Two parallel beams form the backbone of a robot's carton gripper. One design must serve both sides. x runs along the beam from the tool's axis; heights are from the beam's middle.

- Above, at +40: a plate, M8 screws at x = −95, 0 and 95; a valve block, M5 at 212 and 278; a hose clip, M6 at −200
- Below, at −40: a 20 mm guide rail, M5 at −320, −260, −200 and −140
- Front end at x = 310: an end plate, M8 at ±19
- Outer side, 20 from the midline: a hanger with four M8 bolts that go right through, at x = 115 and 175, height ±31
- The jaws' grip bends each beam with 170 N m
- Light, as it counts against the robot's payload
- 1,600 a year

Screws enter from above, below, the end and the side, so the beam needs solid metal in many places and little in between. An extrusion gives that for its whole length. It is 40 × 80 with a 30 × 22 hollow in the middle, where bending asks least. The 29 mm above and below the hollow take every thread blind, and the M8 end screws too.

6063-T6 extrudes well and is strong enough. At the weakest section, through the hanger's bolt holes, 170 N m gives about 8 MPa. Steel would weigh three times as much. At 1,600 a year the beams use about a kilometre of profile, which justifies a die of our own.

Each is sawn to 665 mm, from x = −355 to 310, which covers the rail's last screw by 35 mm. Both beams get the same drilling, so there is no left and right to mix up. Anodising follows.

CAD program (build123d, mm):

```python
"""Gripper beam."""

import math
from dataclasses import dataclass
from functools import cache
from build123d import *

DRILL_POINT = 118
COARSE = {3: 0.5, 4: 0.7, 5: 0.8, 6: 1, 8: 1.25, 10: 1.5, 12: 1.75, 16: 2, 20: 2.5, 24: 3}
CLEAR = {3: 3.4, 4: 4.5, 5: 5.5, 6: 6.6, 8: 9, 10: 11, 12: 13.5, 16: 17.5, 20: 22, 24: 28}
HEAD = {3: 5.5, 4: 7, 5: 8.5, 6: 10, 8: 13, 10: 16, 12: 18, 16: 24}  # ISO 4762
UP = (0, 0, 1)
DOWN = (0, 0, -1)
LEFT = (0, 1, 0)
FRONT = (1, 0, 0)
CENTRE = [(0, 0)]
CUT = Mode.SUBTRACT


def corners_of(length, width, centre=(0, 0)):
    return [(centre[0] + a * length / 2, centre[1] + b * width / 2) for a, b in ((1, 1), (-1, 1), (-1, -1), (1, -1))]


def on_x(x, spots=CENTRE):
    return [(x, y, z) for y, z in spots]


def on_y(y, spots=CENTRE):
    return [(x, y, z) for x, z in spots]


def facing(spot, out, along=None):
    """The place on a face: z out of it, x along the piece's x where that lies in the face."""
    return Location(Plane(spot, x_dir=along or (LEFT if abs(out[0]) > 0.9 else FRONT), z_dir=out))


def joined_up(bends):
    """The face inside a chain of corners (one point) and arcs (three points), linked by lines."""
    edges = []
    for bend, following in zip(bends, bends[1:] + bends[:1]):
        if len(bend) == 3:
            edges.append(Edge.make_three_point_arc(*bend))
        if (Vector(bend[-1]) - Vector(following[0])).length > 1e-6:
            edges.append(Edge.make_line(bend[-1], following[0]))
    face = Face(Wire(edges))
    return face if face.normal_at().Z > 0 else -face


def outline(corners):
    """A sketch through corners (u, v) or (u, v, radius)."""
    points, bends = [Vector(c[0], c[1]) for c in corners], []
    for k, (corner, p) in enumerate(zip(corners, points)):
        radius = corner[2] if len(corner) > 2 else 0
        if not radius:
            bends.append([p])
            continue
        a, b = (points[k - 1] - p).normalized(), (points[(k + 1) % len(points)] - p).normalized()
        half = math.acos(a.dot(b)) / 2
        bends.append([p + a * (radius / math.tan(half)), p + (a + b).normalized() * (radius / math.sin(half) - radius), p + b * (radius / math.tan(half))])
    return joined_up(bends)


def along_x(sketch, x0, x1, mode=Mode.ADD):
    """The sketch lies in y and z."""
    extrude(Plane.YZ.offset(x0) * sketch, x1 - x0, dir=FRONT, mode=mode)


def spun(profile):
    """The solid about z of a half section, given as (diameter, z) or (diameter, z, radius)."""
    return Solid.revolve(Plane.XZ * outline([(p[0] / 2, *p[1:]) for p in profile]), 360, Axis.Z)


@dataclass
class Holes:
    """Drilled holes; out points away from the face. kind: plain, tapped or reamed. head: a counterbore's diameter and depth."""
    spots: list
    out: tuple
    d: float
    depth: float
    kind: str = "plain"
    through: bool = False
    head: tuple = None
    fine: float = None

    @property
    def pitch(self):
        return self.fine or COARSE[self.d]

    @property
    def drill(self):
        return round(self.d - (self.pitch if self.kind == "tapped" else 0.3 if self.kind == "reamed" else 0), 2)

    @property
    def drilled_depth(self):
        return self.depth + (2.5 * self.pitch if self.kind == "tapped" and not self.through else 0)

    def cutter(self):
        mouth = [(self.head[0], 0.01), (self.head[0], -self.head[1]), (self.d, -self.head[1])] if self.head else [(self.d, 0.01)]
        pilot = [(self.drill, -self.depth), (self.drill, -self.drilled_depth)] if self.drilled_depth > self.depth else []
        point = 0 if self.through else self.drill / 2 / math.tan(math.radians(DRILL_POINT / 2))
        return spun([(0, 0.01), *mouth, (self.d, -self.depth), *pilot, (0, -self.drilled_depth - point)])

    def seats(self, lift=0):
        """Where the screws' heads bear."""
        return [facing(spot, self.out) * Pos(0, 0, lift - (self.head[1] if self.head else 0)) for spot in self.spots]


def tapped(spots, out, size, depth, through=False, fine=None):
    return Holes(spots, out, size, depth, "tapped", through, fine=fine)


def clearance(spots, out, size, depth, sunk=0):
    return Holes(spots, out, CLEAR[size], depth, through=True, head=(math.ceil(HEAD[size] * 1.1), sunk) if sunk else None)


def machine(features):
    for feature in features.values():
        cutter = feature.cutter()
        add([facing(spot, feature.out) * cutter for spot in feature.spots], mode=CUT, clean=False)


BEAM = (40, 80)
BEAM_FROM = -355
BEAM_TO = 310
BEAM_OUTLINE = [(way * y, way * z) for way in (1, -1) for y, z in [(18, -40), (20, -38), *((y, groove + z) for groove in (-20, 20) for y, z in ((20, -4), (14, -4), (14, 4), (20, 4))), (20, 38), (18, 40)]]
BEAM_HOLLOW, BEAM_END_SCREWS = (30, 22), [(0, 19), (0, -19)]
ADAPTER_SCREWS_X, VALVE_SCREWS_X, RAIL_SCREWS_X = (-95, 0, 95), (212, 278), (-320, -260, -200, -140)
CARTON = (452, 350, 260)
PAD = (300, 230, 4)
MOVING_JAW_X = -270
FIXED_JAW_X = MOVING_JAW_X + CARTON[0] + 2 * PAD[2]
HANGER_BOLTS = corners_of(60, 62, (FIXED_JAW_X - 45, 0))
BEAM_FEATURES = {"adapter screws": tapped([(x, 0, BEAM[1] / 2) for x in ADAPTER_SCREWS_X], UP, 8, 18), "valve screws": tapped([(x, 0, BEAM[1] / 2) for x in VALVE_SCREWS_X], UP, 5, 12),
                 "clip screw": tapped([(-200, 0, BEAM[1] / 2)], UP, 6, 12), "rail screws": tapped([(x, 0, -BEAM[1] / 2) for x in RAIL_SCREWS_X], DOWN, 5, 13),
                 "hanger bolts": clearance(on_y(BEAM[0] / 2, HANGER_BOLTS), LEFT, 8, BEAM[0]), "end screws": tapped(on_x(BEAM_TO, BEAM_END_SCREWS), FRONT, 8, 22)}


@cache
def make_gripper_beam():
    with BuildPart() as beam:
        along_x(outline(BEAM_OUTLINE) - outline(corners_of(*BEAM_HOLLOW)), BEAM_FROM, BEAM_TO)
        machine(BEAM_FEATURES)
    return beam.part


def point(place, x=0, y=0, z=0):
    return [round(v, 3) for v in (place * Pos(x, y, z)).position]


result = make_gripper_beam()
```
